A tube frame stands on the robot's hull, carries the bodywork, and is also what the crane lifts by. It has to come off when the engine is changed. Design the foot under each post.

The post is 30 mm square S355 tube with a 3 mm wall, standing upright; its axis is the datum. It rests on a hull shelf of 8 mm S355, which you may drill or tap. The shelf ends 40 mm outboard of the axis and, at the rear posts, 55 mm behind it. Inboard, the radiator's base begins at 55 mm. Ahead of the left rear post, a tank comes within 56 mm of the axis; behind the left front post, another comes within 78 mm.

When the robot hangs, a front post pulls straight up with 10 kN and bends across the robot with about 70 Nm. Use one design for all four posts, 160 pieces a year.

The foot spreads the post's pull to screws that a socket key can reach beside the tube. It is a flat plate of S355, 96 × 72 × 8 mm, laser-cut and welded under the post. The long side runs fore and aft, because the shelf leaves only 40 mm outboard.

Four 9 mm holes take M8 screws into threads in the shelf. They lie 35 mm from the axis lengthwise and 24 mm crosswise. A screw head then stays at least 15 mm away from the tube, clear of the weld.

The pull puts 2.5 kN on each screw, and the bending adds 70 Nm / (2 × 48 mm) = 0.7 kN on one side, plus some prying. If the plate bends only lengthwise, 3.2 kN at 20 mm from the tube's face, over half its width, gives 168 MPa, well under the yield strength of 355 MPa.

The plate is symmetrical, so it fits all four corners either way round.

CAD program (FreeCAD, mm):

```python
"""Cage foot."""

import FreeCAD as App
import Part
from FreeCAD import Vector

CLEAR = {3: 3.4, 4: 4.5, 5: 5.5, 6: 6.6, 8: 9, 10: 11, 12: 13.5, 20: 22}
CAGE_FOOT_T = 8
CAGE_FOOT_HOLES = [(x, y) for y in (-24, 24) for x in (-35, 35)]


def make_cage_foot():
    foot = Part.makeBox(96, 72, CAGE_FOOT_T, Vector(-48, -36, 0))
    corners = [
        e for e in foot.Edges
        if e.BoundBox.ZLength > CAGE_FOOT_T / 2
    ]
    foot = foot.makeFillet(5, corners)
    holes = [
        Part.makeCylinder(CLEAR[8] / 2, CAGE_FOOT_T + 2, Vector(x, y, -1))
        for x, y in CAGE_FOOT_HOLES
    ]
    return foot.cut(holes)


result = make_cage_foot()
Part.show(result)
```
